- Fixed nut in a pipette's handle. A stainless lead screw climbs or sinks in it to set the volume, so any looseness shows up as a wrong dose.
- Screw: M7 with 0.8 mm pitch, 15 mm of travel, turned by hand.
- Seat: a round hole in a moulded PPS frame, made to suit the nut, at most 12 mm across. At its upper end is a shoulder with a 7.6 mm hole.
- The nut's lower face is the end stop for a 9 mm cap on the screw.
- Load: about 10 N upward from the return spring; 30 N when someone pulls the button off.
- It must neither turn nor creep in the frame through repeated autoclaving at 121 °C.
- 10,000 a year.

A stainless screw wants a different metal to run in, and a thread moulded in the frame would be less exact. I turn the nut from free-cutting brass and nickel-plate it against tarnish in the autoclave.

It is 7 mm long, as long as the screw is thick. That gives nearly nine turns of thread, which keeps the screw straight and makes the 30 N pull trivial.

The outside is 10 mm, leaving a 1.5 mm wall over the thread, or 1.27 mm under the knurl's grooves. It is knurled and set hot, so the plastic flows into the knurl and stops it turning. A smooth nut could turn once the plastic relaxes in the autoclave. The knurl is straight, with 0.5 mm pitch, 10 mm over the crests, and runs out in the chamfers. Its grooves are 0.23 mm deep, which leaves room for the plastic that the crests push aside. I ask the frame's designer to shrink the hole from 9.92 to 9.8 mm, so that the crests sink 0.1 mm into the plastic all round instead of 0.04 mm. The frame's shoulder lies above the nut, so the spring's steady pull presses it onto its seat rather than out of the hole. Chamfers of 0.4 mm lead it in. Both end faces are square, because one locates the nut and the other is the cap's stop.

CAD program (build123d, mm):

```python
"""Volume nut."""

from build123d import *

SCREW_D = 7
NUT_L = 7
NUT_D = 10  # over the knurl's crests
KNURL_TEETH = 63  # 0.5 mm pitch
KNURL_GROOVE = 0.33  # flank of a 90 degree groove, 0.23 mm deep


def spin(outline, mode=Mode.ADD, zero=0):
    """Revolves a closed outline of (station, diameter) corners about z."""
    return revolve(Face(Wire.make_polygon([(d / 2, 0, s - zero) for s, d in outline])), Axis.Z, mode=mode)


def chamfered(d, length, c=0.2):
    return [(0, d - 2 * c), (c, d), (length - c, d), (length, d - 2 * c)]


d = NUT_D
length = NUT_L
bore = SCREW_D
c = 0.4

with BuildPart() as bush:
    spin([(0, bore), *chamfered(d, length, c), (length, bore)])
    with BuildSketch(), PolarLocations(d / 2, KNURL_TEETH):  # straight knurl, which runs out in the chamfers
        Rectangle(KNURL_GROOVE, KNURL_GROOVE, rotation=45)
    extrude(amount=length, mode=Mode.SUBTRACT)

result = bush.part
```
